This is the conducting frame of a shielded RJ45 jack that clips into a panel from behind. Positions in mm from the middle of its front face: x across, y back, z up.

- Panel: opening 14.7 x 19.3, sheet 1.5 to 1.6, front at y 8.0. This piece hooks the lower edge; a latch holds the upper.
- IEC 60603-7 plug; latched, it pulls 75 N.
- Contact carrier, 11.8 wide, from y 7.7.
- Live metal to clear: eight contacts above the plug, x ±3.9, up to z 5.9, from y 2.2; eight pins standing 0.6 ahead of the board at x ±4.3, z ±1.8 and ±4.4.
- Ground spring each side: 2.6 wide, z -0.85.
- Board 14.4 x 13.0, front at y 10.7, pushed forward with 200 N; block behind it 14.4 x 13.8.
- Block's side barbs: 4.2 wide, rear faces y 14.3, reaching x ±7.8.
- Two door bars, diameter 1.2, at y 14.4, z ±8.4; each pushes rearward with 100 N; doors swing 90°.
- Each bar crosses a window 14.9 wide in its door. Shut, the doors' side walls begin at y 16.24 at z ±1.5.
- Latch runners: 12.6 wide, z 8.0 to 8.95, y 15.75 to 19.3, entering from behind.
- 500,000 a year.

Hooks, hinges and socket all belong to one conducting piece, so I die-cast it in zinc and plate it with nickel. At this volume four slides pay for themselves.

A wedge 1.5 deep hooks the panel's lower edge. The 16.6 collar at y 9.7 overlaps the opening by 0.95 a side and leaves a slot of 1.7 for the sheet.

Two shoulders behind the port catch the plug's latch: 75 N / (2 x 1.07 x 0.72) = 49 MPa. Ledges 0.85 wide carry the board; its round corners and the ground springs' grooves leave 9.4 mm² a side: 200 N / (2 x 9.4) = 11 MPa.

The door bars lie in troughs of 1.35 under cast lips. The mouths slope outward and forward, away from the rearward push, and staked lugs close them. Ridges ahead stop the doors at 90°, and pads at the rear stop them when shut.

Side windows, 4.9 high, take the block's barbs. A barb 0.3 high holds the latch in its slot. That slot is 1.05 high for runners of 0.95: one of their own height would leave nothing for tolerance or nickel, and they could bind. If the latch rides up by that 0.1, the barb still holds it by 0.2.

CAD program (FreeCAD, mm):

```python
"""Housing. Cast lips hook over the doors' bars and the latch's runners; four small lugs are staked up to close the hinges' mouths."""

import FreeCAD as App
import Part
from FreeCAD import Vector
from math import cos, radians, sin, sqrt, tan

DRAFT, CORE_DRAFT = 0.5, 1                    # outside and inside
LEAN = tan(radians(DRAFT))
EDGE, CORE_R = 0.15, 0.3                      # outer edges and inside corners
GAP, PLAY = 0.1, 0.2                          # seams and clearances a side; spare way at catches and seats
NOSE_W, NOSE_H, NOSE_L = 14.5, 16.1, 9.7
BODY_W, COLLAR_END, COLLAR_BEVEL = 16.6, 16.1, 2.3
HOOK_Y = 8.0                                  # wedge and latch bear on the panel's front here
WEDGE_Y, WEDGE_LAND, WEDGE_H = 6.0, 0.3, 1.5
WEDGE_W = 8.8
RIDGE_W, RIDGE_Y, RIDGE_RAMP, RIDGE_TOP = 15.6, 10.6, 1.2, 8.85
LABEL_W, LABEL_Z, LABEL_DEPTH = 12.4, (3.5, 7.4), 0.3
WINDOW_Y, WINDOW_H = (12.7, 14.4), 4.9
PORT_W, PORT_FLOOR, PORT_ROOF = 11.9, -4.5, 2.4
STEP_W, STEP_Z, NOTCH_W, NOTCH_Z = 6.2, -6.2, 4.1, -6.9
CATCH_Y = 1.6
PLUG_STOP = 7.7
GROOVE_X, GROOVE_Y, GROOVE_Z, GROOVE_W = 6.5, 1.0, -0.85, 2.8
RELIEF_Y, RELIEF_W = 9.0, 12.7
LOFT_W, LOFT_TOP = 9.6, 6.8                   # room for the contacts above the plug
BAY_W, BAY_H, BAY_R = 14.6, 14.0, 1.5         # room for board and block; its corners brace the hinges
HINGE_Y, HINGE_Z, BAR_D, TROUGH_W, MOUTH = 14.4, 8.4, 1.2, 1.35, 45   # a bar enters its trough down a sloping mouth
STOP_X = (7.5, 8.15)
STOP_H = 3.0
SEAT_X, SEAT_END, LIP_Y, LIP_TOP = (5.25, 7.35), 19.4, 14.1, 10.2
LOWER_LIP_X, LOWER_LIP_Y = 2.0, 14.5
LUG_X, LUG, DENT_Y = (3.4, 4.4), 0.5, 12.5    # staked up beside the bars
SLOT_X, SLOT_Y, SLOT_Z = 6.4, 15.75, (8.0, 9.05)   # for the latch's runners, with 0.1 of clearance above them
KEEPER_W, KEEPER_Y, KEEPER_H = 2.4, 18.4, 0.3      # a barb behind the latch
DOOR_H = 9.6
BOARD_Y = 10.7
WALL_W = 12.1


def left_and_right(shape):
    return shape.fuse(shape.mirror(Vector(0, 0, 0), Vector(1, 0, 0)))


def above_and_below(shape):
    return shape.fuse(shape.mirror(Vector(0, 0, 0), Vector(0, 0, 1)))


def outline(x0, x1, *corners):
    """A section of (y, z) corners, drawn out from x0 to x1."""
    points = [Vector(x0, y, z) for y, z in corners]
    return Part.Face(Part.makePolygon(points + points[:1])).extrude(Vector(x1 - x0, 0, 0))


def both_flanks(x0, x1, *corners):
    """One section drawn out from x0 to x1, and from -x1 to -x0."""
    return left_and_right(outline(x0, x1, *corners))


def span(x0, x1, y0, y1, z0, z1):
    return Part.makeBox(x1 - x0, y1 - y0, z1 - z0, Vector(x0, y0, z0))


def drafted(start, end, width, low, high, draft, radius=0, upper_only=False):
    """A block that narrows by the draft on all four sides from start to end; the radius rounds all corners or the upper two."""
    def section(y, inset):
        x, z0, z1 = width / 2 - inset, low + inset, high - inset
        corners = [Vector(-x, y, z0), Vector(x, y, z0), Vector(x, y, z1), Vector(-x, y, z1)]
        bends = []
        for i, corner in enumerate(corners):
            r = radius - inset if radius and (i > 1 or not upper_only) else 0
            back = (corners[i - 1] - corner).normalize() * r
            ahead = (corners[(i + 1) % 4] - corner).normalize() * r
            middle = corner + (back + ahead) * (1 - sqrt(0.5))
            bends.append((r, corner + back, middle, corner + ahead))
        edges = []
        for i, (r, first, middle, last) in enumerate(bends):
            if r:
                edges.append(Part.Arc(first, middle, last).toShape())
            edges.append(Part.LineSegment(last, bends[(i + 1) % 4][1]).toShape())
        return Part.Wire(edges)

    return Part.makeLoft([section(start, 0), section(end, abs(end - start) * tan(radians(draft)))], True)


def mouth(off, z):
    """A point at height z on the sloping line that passes so far behind the upper hinge."""
    return HINGE_Y + off / sin(radians(MOUTH)) - (z - HINGE_Z) / tan(radians(MOUTH)), z


def hinge_troughs():
    ahead, behind = -BAR_D / 2, TROUGH_W / 2
    c, s = cos(radians(MOUTH)), sin(radians(MOUTH))
    reach = sqrt(behind ** 2 - ahead ** 2)
    corners = [
        Vector(-BODY_W, y, z)
        for y, z in (
            mouth(behind, HINGE_Z + behind * c),
            mouth(behind, LIP_TOP),
            mouth(ahead, LIP_TOP),
            mouth(ahead, HINGE_Z + ahead * c + reach * s),
        )
    ]
    bed = Part.Arc(corners[-1], Vector(-BODY_W, HINGE_Y + behind * c, HINGE_Z - behind * s), corners[0])
    section = Part.Wire([Part.makePolygon(corners), bed.toShape()])
    return above_and_below(Part.Face(section).extrude(Vector(2 * BODY_W, 0, 0)))


staked = True

top, troughs = NOSE_H / 2, hinge_troughs()
door_stop, lug = [mouth(-BAR_D / 2, z) for z in (RIDGE_TOP, top - GAP)], mouth(-BAR_D / 2, RIDGE_TOP - GAP)

housing = drafted(NOSE_L, 0, NOSE_W, -top, top, DRAFT, 2 * EDGE)
front = min(housing.Faces, key=lambda face: face.CenterOfMass.y)
housing = housing.makeFillet(EDGE, front.Edges)

# collar
housing = housing.fuse(drafted(NOSE_L, COLLAR_END, BODY_W, -top, top, DRAFT, EDGE))
housing = housing.cut(above_and_below(
    outline(-BODY_W, BODY_W,
            (COLLAR_END - COLLAR_BEVEL, top), (COLLAR_END, top - COLLAR_BEVEL), (COLLAR_END, top))
))

# ridges, which stop the open doors
housing = housing.fuse(above_and_below(
    outline(-RIDGE_W / 2, RIDGE_W / 2,
            (RIDGE_Y, top - GAP), (RIDGE_Y + RIDGE_RAMP, RIDGE_TOP), *door_stop)
))

# fixed wedge
housing = housing.fuse(
    outline(-WEDGE_W / 2, WEDGE_W / 2,
            (WEDGE_Y, GAP - top), (HOOK_Y - WEDGE_LAND, -top - WEDGE_H), (HOOK_Y, -top - WEDGE_H), (HOOK_Y, GAP - top))
)

# seats in the doors' windows
housing = housing.fuse(above_and_below(
    span(-SEAT_X[1], SEAT_X[1], RIDGE_Y + RIDGE_RAMP, SEAT_END, BAY_H / 2 - 0.4, top)
))

# rails and their lips
housing = housing.fuse(
    both_flanks(*SEAT_X, (LIP_Y, LIP_TOP), (LIP_Y, top), (SEAT_END, top), (SEAT_END, DOOR_H))
)
housing = housing.fuse(
    both_flanks(LOWER_LIP_X, SEAT_X[1],
                (LOWER_LIP_Y, -DOOR_H), (SEAT_END, -DOOR_H), (SEAT_END, -top), (LOWER_LIP_Y, -top))
)
housing = housing.cut(troughs)

if staked:
    housing = housing.fuse(above_and_below(
        both_flanks(*LUG_X, lug, mouth(-BAR_D / 2, lug[1] - LUG), (lug[0] + LUG, lug[1]))
    ))
    housing = housing.cut(above_and_below(
        both_flanks(*LUG_X, (DENT_Y - LUG, RIDGE_TOP), (DENT_Y, RIDGE_TOP - LUG), (DENT_Y, RIDGE_TOP))
    ))

housing = housing.cut(span(-SLOT_X, SLOT_X, SLOT_Y, SEAT_END, *SLOT_Z))

# the latch's heel snaps over this barb
housing = housing.fuse(
    outline(-KEEPER_W / 2, KEEPER_W / 2,
            (KEEPER_Y, SLOT_Z[0]), (SEAT_END, SLOT_Z[0]),
            (KEEPER_Y + PLAY, SLOT_Z[0] + KEEPER_H), (KEEPER_Y, SLOT_Z[0] + KEEPER_H))
)

# pads that stop each door when it is shut
stop_end = COLLAR_END + GAP + (HINGE_Z - COLLAR_BEVEL - STOP_H / 2) * LEAN
housing = housing.fuse(left_and_right(span(*STOP_X, COLLAR_END, stop_end, -STOP_H / 2, STOP_H / 2)))

# bay, with a ledge for the board at each side
housing = housing.cut(drafted(BOARD_Y, SEAT_END, BAY_W, -BAY_H / 2, BAY_H / 2, -CORE_DRAFT, BAY_R))

# clear of the solder joints
housing = housing.cut(drafted(BOARD_Y, RELIEF_Y, RELIEF_W, -BAY_H / 2, BAY_H / 2, CORE_DRAFT, CORE_R + GAP))

# room for plug and contacts
housing = housing.cut(drafted(CATCH_Y, RELIEF_Y, PORT_W, PORT_FLOOR, PORT_ROOF, -DRAFT))
housing = housing.cut(drafted(CATCH_Y, RELIEF_Y, LOFT_W, 0, LOFT_TOP, -DRAFT, CORE_R, upper_only=True))

# seat for the carrier's wall
housing = housing.cut(
    drafted(PLUG_STOP - PLAY, RELIEF_Y, WALL_W, 0, LOFT_TOP + GAP, -CORE_DRAFT, CORE_R, upper_only=True)
)

# grooves for the ground springs
housing = housing.cut(
    drafted(GROOVE_Y, BOARD_Y, 2 * GROOVE_X, GROOVE_Z - GROOVE_W / 2, GROOVE_Z + GROOVE_W / 2, -DRAFT)
)

# channel for the plug's latch, behind its two shoulders
housing = housing.cut(drafted(BOARD_Y, CATCH_Y, STEP_W + 2 * GAP, -BAY_H / 2, 0, DRAFT))

# port
housing = housing.cut(span(-PORT_W / 2, PORT_W / 2, 0, CATCH_Y, PORT_FLOOR, PORT_ROOF))
housing = housing.cut(span(-STEP_W / 2, STEP_W / 2, 0, CATCH_Y, STEP_Z, PORT_FLOOR))
front = min(housing.Faces, key=lambda face: face.CenterOfMass.y)
port_rim = [wire for wire in front.Wires if not wire.isSame(front.OuterWire)][0]
housing = housing.makeChamfer(EDGE, port_rim.Edges)

# notch
housing = housing.cut(
    outline(-NOTCH_W / 2, NOTCH_W / 2,
            (0, 2 * EDGE - top), (CATCH_Y, NOTCH_Z), (CATCH_Y, STEP_Z), (0, STEP_Z))
)

# label recess
housing = housing.cut(drafted(0, LABEL_DEPTH, LABEL_W, *LABEL_Z, 15))

# side windows
housing = housing.cut(span(-BODY_W, BODY_W, *WINDOW_Y, -WINDOW_H / 2, WINDOW_H / 2))

result = housing.removeSplitter()
Part.show(result)
```
